Two lip seals sit one behind the other on a 10 mm shaft, and this ring goes between them. It keeps them apart, leaves room for grease, and supports the back of the outer seal when the sea presses on it with 3.5 MPa.

Zero is the step in the aluminium carrier where the bore grows from 18 to 20 mm, its edge broken by 0.3 mm; positive is toward the sea. The inner seal fills the 18 mm bore up to zero, with its lip open toward the ring. The outer seal's back lies at 3 mm. The ring must slide in by hand, and must not touch the shaft. Expect grease, and salt water once the outer seal wears. Quantity: 400 a year.

The outer seal pushes on the ring with 3.5 × π/4 × (20² − 10²) = about 825 N, so the side toward it is a 1 mm web that reaches in to 10.6 mm. That leaves 0.3 mm to the shaft, too little for the seal's back to bulge into. Taken as a plain cantilever from the 16 mm bore, the web sees 3.5 × 2.7² / 2 × 6 / 1² = 77 MPa.

Behind the web, a 16 mm bore 2 mm deep holds the grease, open toward the inner seal's lip. The outside is 19.88 mm, a sliding fit, and the load passes along the 3 mm long rim to the carrier's step.

Stainless 316 needs no coating if salt water gets past the outer seal. The ring is turned from bar, parted off and faced, then tumbled to take off burrs.

The part in CadQuery (millimetres):

```python
"""Lantern ring. Backs the outer seal against the sea's pressure, and holds the grease."""

import cadquery as cq

EDGE = 0.3
COAT_GROWTH = 0.02
SPIGOT_PLAY = 0.04 + 4 * COAT_GROWTH
OUTER_SEAL_D = 20
LANTERN_W = 3
LANTERN_WALL = 1
LANTERN_ROOM_D = 16
BACKING_D = 10.6

d, web = OUTER_SEAL_D - SPIGOT_PLAY, LANTERN_W - LANTERN_WALL
lantern = (
    cq.Workplane("XZ")
    .moveTo(LANTERN_ROOM_D / 2, 0)
    .lineTo(d / 2 - EDGE, 0)
    .lineTo(d / 2, EDGE)
    .lineTo(d / 2, LANTERN_W)
    .lineTo(BACKING_D / 2, LANTERN_W)
    .lineTo(BACKING_D / 2, web)
    .lineTo(LANTERN_ROOM_D / 2, web)
    .close()
    .revolve(360, (0, 0, 0), (0, 1, 0))
)

result = lantern
```
